A toy robot has two eyes, each lit by a single 5 mm LED. Seen through a smoked visor, an eye should glow evenly and not as a bright point. This part spreads the light. Heights are from the circuit board's face, on the LED's axis.

- The LED is 5.8 mm across at its flange and 8.6 mm high.
- The part stands on the board and is held down by a black plate, whose back is 3.4 mm up and which has a 14.6 mm hole on the axis.
- In front of that plate is a round hollow 18.7 mm across.
- The visor's back is 16.7 mm up on the axis and falls to 13.6 mm at 7 mm toward the outside.
- No load reaches it, and it must not rattle.
- Two go in each robot: 200,000 a year, used indoors.

A translucent cap over the LED spreads the light over its whole surface, so I make it a hollow dome in tinted polycarbonate. It is moulded in a plain two-part mould that draws along the axis.

The foot is 16.6 mm across and 3.35 mm high. It can't pass the 14.6 mm hole, and it has only 0.05 mm of play between board and plate, so no screw or glue is needed. Above it the body is 14.4 mm across and passes the hole with 0.1 mm a side.

The dome's top is at 15 mm, about 1.7 mm short of the visor. Its inside reaches 13.7 mm, which leaves 5 mm over the LED for the light to widen. The wall is about 1.2 mm at the sides and 1.3 mm at the top, nearly even, so that the glow is even too.

CAD program (CadQuery, mm):

```python
"""Eye lens."""

import math

import cadquery as cq

THIN = 1.6  # thickness of the black plate
LENS_D, LENS_TIP = 14.4, -41
BAFFLE_Y = -31
EYE_BOARD_Y = -24.4
BOARD_T = 1.6


def domed(points, top):
    """A turned shape from (radius, z) corners, closed from the last of them by a dome to the axis."""
    (r, z), rise = points[-1], top - points[-1][1]
    dome_r = (r * r + rise * rise) / (2 * rise)
    middle = (r / 2, top - dome_r + math.sqrt(dome_r**2 - (r / 2) ** 2))
    return (
        cq.Workplane("XZ")
        .moveTo(0, points[0][1])
        .polyline(points, includeCurrent=True)
        .threePointArc(middle, (0, top))
        .close()
        .revolve(360, (0, 0), (0, 1))
    )


step, tip, r = EYE_BOARD_Y - BOARD_T - BAFFLE_Y - THIN - 0.05, EYE_BOARD_Y - BOARD_T - LENS_TIP, LENS_D / 2
lens = domed([(r + 1.1, 0), (r + 1.05, step), (r, step), (r - 0.15, tip - 3.4)], tip)
lens = lens.cut(domed([(r - 1.15, -1), (r - 1.4, tip - 3.9)], tip - 1.3))

result = lens
```
